This gear turns the lower rotor of a coaxial toy helicopter through a plain brass tube, 2.0 mm outside and 1.6 mm inside. Measured up from the gear's lower thrust face, the tube's foot stands at 0.5 mm, and a bush flange lies at 4.7 mm with a 0.3 mm washer (2.2 x 5) under it. A second washer, 1.6 x 3, bears on the lower face. A 1.5 mm shaft turns the other way through the middle. The driver is a 10-tooth nylon pinion of module 0.3, 20° and shift +0.3, at 7.2 mm centres, with its face from 1.45 to 4.55 mm; a wheel of 4.9 mm radius lies just below that face. The ratio is 3.8 to 1, the torque 4 mN m and the thrust 0.4 N. Yearly need: 500,000, fitted without glue.

The ratio asks for 38 teeth. A shift of -0.3 cancels the pinion's +0.3 and keeps the centres at 7.2 mm. Acetal runs well on the nylon pinion and on the washers.

The toothed disc is 1.6 mm thick and starts 2.1 mm up, which clears the wheel below by 0.65 mm and stays within the pinion's face. A 3.6 mm hub runs through it for 4.1 mm, which leaves 0.3 mm of end play under the bush.

The tube stops on a shoulder at 0.5 mm. The hole through that shoulder is 1.65 mm, so the shaft runs clear. Six crush ribs, 1.9 mm across their tips in a drafted 2.04 mm bore, grip the plain tube without splitting the hub. The gate sits on the web, 3.2 mm out, off both thrust faces.

The part in FreeCAD (millimetres):

```python
"""Tube gear. The tube stops on a shoulder in its bore, through which the inner shaft runs clear."""

import FreeCAD as App
import Part
from FreeCAD import Vector
from math import acos, cos, degrees, pi, radians, sin, tan

PLAY = 0.2  # across a moulded running fit
CRUSH, CRUSH_RIBS, CRUSH_PLAY = 0.1, (6, 0.2), 0.04  # the tube is pressed into half-round ribs: interference, number and width, least play between them
POST_DRAFT = 0.6
CASE_DRAFT = 0.9
PIN_PLAY = 0.15
TUBE_D = 2
SHAFT_D = 1.5
MODULE, PRESSURE_ANGLE, BACKLASH = 0.3, 20, 0.04
DEDENDUM = 1.4  # the teeth are longer than usual, so that they overlap with the play of pins and bushes taken up
OUTPUT = (38, -0.3, 0.9)
OUTPUT_T = 1.6
OUTPUT_HUB_D = 3.6
TUBE_GEAR_LONG, TUBE_GEAR_FOOT, TUBE_GEAR_FLOOR = 4.1, 2.1, 0.5


def polar(radius, angle):
    return Vector(radius * cos(radians(angle)), radius * sin(radians(angle)), 0)


def crush_ribs(low, high, d=TUBE_D):
    """Straight ribs in a drafted bore. They flatten as the tube enters, so that they grip over the whole scatter of the sizes and don't split the hub."""
    count, wide = CRUSH_RIBS
    rib = Part.makeCylinder(wide / 2, high - low, Vector((d - CRUSH + wide) / 2, 0, low))
    rib = rib.makeChamfer(wide / 3, [e for e in rib.Edges if isinstance(e.Curve, Part.Circle)])
    return [rib.rotated(Vector(0, 0, 0), Vector(0, 0, 1), 360 * k / count) for k in range(count)]


def tip_radius(gear):
    return MODULE * (gear[0] / 2 + gear[2])


def teeth(gear):
    """An involute spur gear with one tooth on +x."""
    count, shift, _ = gear
    pressure = radians(PRESSURE_ANGLE)
    base, root, tip = MODULE * count / 2 * cos(pressure), MODULE * (count / 2 - DEDENDUM + shift), tip_radius(gear)

    def half_angle(radius):
        roll = acos(min(base / radius, 1))
        return degrees((pi / 2 + 2 * shift * tan(pressure) - BACKLASH / MODULE) / count + tan(pressure) - pressure - tan(roll) + roll)

    start = max(base, root + 0.02)
    radii = [start + (tip - start) * f for f in (0, 0.2, 0.55, 1)]
    outline = []
    for k in range(count):
        middle, foot = 360 * k / count, half_angle(start)
        rising = [polar(r, middle - half_angle(r)) for r in radii]
        falling = [polar(r, middle + half_angle(r)) for r in reversed(radii)]
        rising_flank, falling_flank = Part.BSplineCurve(), Part.BSplineCurve()
        rising_flank.interpolate(rising)
        falling_flank.interpolate(falling)
        outline += [
            Part.LineSegment(polar(root, middle - foot), rising[0]).toShape(),
            rising_flank.toShape(),
            Part.Arc(rising[-1], polar(tip, middle), falling[0]).toShape(),
            falling_flank.toShape(),
            Part.LineSegment(falling[-1], polar(root, middle + foot)).toShape(),
            Part.Arc(polar(root, middle + foot), polar(root, middle + 180 / count), polar(root, middle + 360 / count - foot)).toShape(),
        ]
    return Part.Face(Part.Wire(outline))


def output_gear(foot, long):
    rim = teeth(OUTPUT).translated(Vector(0, 0, foot)).extrude(Vector(0, 0, OUTPUT_T))
    hub = Part.makeCylinder(OUTPUT_HUB_D / 2, long)
    return rim.fuse(hub).removeSplitter()


def tapered(d, high, draft=CASE_DRAFT):
    """The two radii and the height of a round post with draft that is d across at its free end."""
    return d / 2 + high * tan(radians(draft)), d / 2, high


gear = output_gear(TUBE_GEAR_FOOT, TUBE_GEAR_LONG)
gear = gear.cut(Part.makeCone(*tapered(TUBE_D + CRUSH_PLAY, TUBE_GEAR_LONG - TUBE_GEAR_FLOOR, POST_DRAFT), Vector(0, 0, TUBE_GEAR_LONG), Vector(0, 0, -1)))
gear = gear.fuse(crush_ribs(TUBE_GEAR_FLOOR - PLAY, TUBE_GEAR_LONG - 2 * PLAY)).removeSplitter()
gear = gear.cut(Part.makeCylinder((SHAFT_D + PIN_PLAY) / 2, TUBE_GEAR_LONG))

result = gear
Part.show(result)
```
